The guard cabin of a router has an open corner at each side of its back. Two upright 40 mm square tubes stand there, with their rear faces in line. Measured from the outer side of the outer tube, the inner one ends 353 mm further in. A side door closes 3 mm ahead of the outer tube's front face. The cabin is 1,290 mm high.

An emergency-stop box, 68 mm square, sits on the back at mid-height, 178 mm in from the same outer side. It takes two M4 screws from inside, 24 mm above and below its middle, and a 5 mm cable. It may be struck with 100 N. The corner must keep chips and hands out. One design should serve left and right: 240 a year.

A single sheet bent once closes both faces and leaves no seam on the corner. I cut it from 2 mm DC01 by laser and fold it to 355 mm across the back and 42 mm round the side, over the full 1,290 mm. It ends flush with both tubes, so it can be welded to them, and the door keeps its 3 mm gap.

The stop box needs two 4.5 mm holes and a 14 mm hole for its cable. They lie at mid-height, symmetrical up and down, so the panel turns over to become the other side's.

Between the tubes the sheet spans 273 mm. Taking a strip as wide as that span, 100 N on the button bends it about 1 mm, which the hand will feel but the switch won't mind. The tubes stiffen the long edges, so no further folds are needed. It is powder-coated with the cabin.

The model, in CadQuery:

```python
"""Rear corner. The origin is the sheet's outer corner, taken as sharp, at mid-height: 2 mm outside the outer tube's side and rear faces. x points outward, y to the back, z up."""

import cadquery as cq

SHEET_T, BEND_R = 2, 2
CLEARANCE = {3: 3.2, 4: 4.5, 5: 5.5, 6: 6.6, 8: 9, 10: 11, 12: 13.5}
FRAME_BOX = (40, 40, 3)
CABIN_HALF = 1440
CABIN_Z = (560, 1850)
TUBE = FRAME_BOX[0]
REAR_POST_X = 1105

CABIN_H = CABIN_Z[1] - CABIN_Z[0]
STOP_X, STOP_HOLES = 1260 - CABIN_HALF, [(0, -24), (0, 24)]

side_end = -TUBE - SHEET_T
back_end = REAR_POST_X - TUBE / 2 - CABIN_HALF

panel = (
    cq.Workplane("XY")
    .polyline([
        (0, side_end),
        (0, 0),
        (back_end, 0),
        (back_end, -SHEET_T),
        (-SHEET_T, -SHEET_T),
        (-SHEET_T, side_end),
    ])
    .close()
    .extrude(CABIN_H / 2, both=True)
    .edges(cq.selectors.NearestToPointSelector((0, 0, 0)))
    .fillet(BEND_R + SHEET_T)
    .edges(cq.selectors.NearestToPointSelector((-SHEET_T, -SHEET_T, 0)))
    .fillet(BEND_R)
)

stop = cq.Workplane("XZ", origin=(STOP_X, 0, 0))
panel = panel.cut(stop.pushPoints(STOP_HOLES).circle(CLEARANCE[4] / 2).extrude(SHEET_T))
panel = panel.cut(stop.circle(14 / 2).extrude(SHEET_T))

result = panel
```
